Levers of 6 mm steel plate turn on these sleeves: four lift cranks and two arms of a snow blade.

- Datum: the flat steel face that each lever hangs beside.
- The lever's near face stands 8 mm from that face. Its bore is 18 mm, reamed and free of paint.
- An M12 bolt passes through sleeve and support and clamps the sleeve with a washer of 24 mm diameter. The lever must stay free when the bolt is tight.
- Motion: slow swings of up to 65 degrees.
- Worst load: about 4 kN radial, on a blade arm when one corner of the blade is pushed.
- Grit, snow and wash water, with little greasing.
- 3,600 a year.

One turned piece does three jobs here: bearing, spacer and clamping stop.

The flange is 7.5 mm thick and the journal 7 mm long. A 6 mm lever that stands 8 mm off the support then has 0.5 mm of play on each side, and the washer seats on the sleeve instead of the lever. The 28 mm flange guides the lever's face.

The journal is 17.9 mm, which gives 0.1 mm of running clearance in the 18 mm bore. At 4 kN the pressure is 4,000 / (17.9 × 6) = 37 MPa, moderate for phosphor bronze at slow swings. Bronze also tolerates scarce grease and does not rust fast to the lever. The 12.2 mm bore passes the M12 bolt, and a 0.4 mm chamfer leads the lever on.

The journal does not bear the bolt's full pull. An M12 bolt of class 8.8, fully tightened, pulls with about 40 kN. That is 40,000 / 135 = 296 MPa in the journal's section and 40,000 / 97 = 412 MPa on its end under the washer. Common phosphor bronze yields there, and the journal can swell until the lever binds. The assembly drawing must therefore limit the torque to 45 N m before any sleeve is fitted. The pull is then about 19 kN, which gives 141 MPa in the section and 196 MPa on the end, and the lock nut stays put without full tension. Drawn CuSn8 bar, which yields at about 250 MPa, bears that. Cast phosphor bronze can yield at 130 to 170 MPa, so the sleeve's drawing must call for the drawn bar. A comment in the model below states both.

The model, in OpenSCAD:

```openscad
// Pivot sleeve.

$fn = 96;

sleeve_d = 17.9;
sleeve_bore = 12.2;
sleeve_l = 7;
sleeve_flange_d = 28;
sleeve_flange_t = 7.5;

// Half the section of a flanged sleeve that stands on its flange.
module top_hat(d, length, flange_d, flange_t, bore) {
    top = flange_t + length;
    polygon([
        [bore / 2, 0],
        [flange_d / 2, 0],
        [flange_d / 2, flange_t],
        [d / 2, flange_t],
        [d / 2, top - 0.4],
        [d / 2 - 0.4, top],
        [bore / 2, top]
    ]);
}

// of drawn CuSn8 bar; its M12 bolt is tightened to 45 N m at most, or the journal is crushed
rotate_extrude()
    top_hat(sleeve_d, sleeve_l, sleeve_flange_d, sleeve_flange_t, sleeve_bore);
```
